In a micro servo this shaft supports the output gear from below, carries an idler and turns the position sensor. Datum: the underside of its thrust face, z up.

- Deck bore 1.33 across, from -1.73 to -0.07; thrust boss 2.9 across at -0.07.
- Sensor below, from -4.53 to -1.73: its hollow rotor takes a 1.3 shaft with a flat 0.4 from the axis.
- Idler: bore 1.03, from 0.57 to 3.83, needing 0.07 float below it.
- Output gear: underside at 3.9, with a 0.99 pocket to 7.3, keyed by a flat 0.3 from the axis over its last 1.7. The flat faces the same way as the sensor's.
- It goes in from above.
- Loads at stall: up to 18 N sideways in the deck. Also 20 N downward from the horn.
- Only the sensor's drag passes through the flats.
- 300,000 a year.

The thin part above the deck is the critical one. Taking the full 18 N over the 4.0 mm from boss to output gear gives about 72 N·mm, or about 730 MPa in a 1.0 mm round. Hardened 420 stainless steel carries that; soft steel wouldn't.

A collar, 2.2 mm across and 0.5 high, does two jobs. Its underside lands on the boss, so a push on the horn stops there and not in the sensor. Its top supports the idler with the 0.07 mm of float asked for.

Below it the shaft is 1.3 mm thick and 4.3 long, with a 2.4 mm flat for the sensor. Above, it is 1.0 mm and ends at 7.3, where the output gear's pocket rests on it. The upper flat is only 1.8 mm long, so the round part below it centres the gear.

Heading forms collar and flats from wire. Grinding after hardening sets the running diameters.

The part in CadQuery (millimetres):

```python
"""Potentiometer shaft."""

import cadquery as cq

Z_DECK = 12.0
PAD_H = 0.26
FLOAT, SHAFT_FLOAT = 0.06, 0.07  # at each face on the gear pin, and on the sensor shaft
WHEEL_GAP = 0.38
OUT_GAP = 0.25
A_FACE = 0.6
B_FACE = 0.8
C_FACE = 1.9
Z_A = Z_DECK + PAD_H + FLOAT
Z_B = Z_A + A_FACE + WHEEL_GAP
Z_C = Z_B + B_FACE + WHEEL_GAP
Z_OUT = Z_C + C_FACE + OUT_GAP
PIN_CHAMFER = 0.1
SHAFT_D, SHAFT_FLAT, SHAFT_FOOT_L, SHAFT_FOOT_KEY_L = 1.3, 0.4, 4.3, 2.4
SHAFT_COLLAR_D, SHAFT_COLLAR_H = 2.2, 0.5
AXLE_D, AXLE_FLAT, AXLE_PILOT_L, AXLE_KEY_L, AXLE_CHAMFER = 1.0, 0.3, 1.6, 1.8, 0.05
Z_COLLAR = Z_B - SHAFT_FLOAT - SHAFT_COLLAR_H
SHAFT_TOP_L = Z_OUT + AXLE_PILOT_L + AXLE_KEY_L - Z_COLLAR

# The collar's underside is at z = 0; the lower flat turns the potentiometer, the upper one keys the output gear
foot = cq.Workplane("XY").circle(SHAFT_D / 2).extrude(-SHAFT_FOOT_L).edges("<Z").chamfer(PIN_CHAMFER)
collar = cq.Workplane("XY").circle(SHAFT_COLLAR_D / 2).extrude(SHAFT_COLLAR_H)
axle = cq.Workplane("XY").circle(AXLE_D / 2).extrude(SHAFT_TOP_L).edges(">Z").chamfer(AXLE_CHAMFER)
shaft = foot.union(collar).union(axle)
for flat, start, length in ((SHAFT_FLAT, -SHAFT_FOOT_L, SHAFT_FOOT_KEY_L), (AXLE_FLAT, SHAFT_TOP_L - AXLE_KEY_L, AXLE_KEY_L)):
    shaft = shaft.cut(
        cq.Workplane("XY", origin=(flat, 0, start)).box(SHAFT_D, SHAFT_D, length, centered=(False, True, False))
    )

result = shaft
```
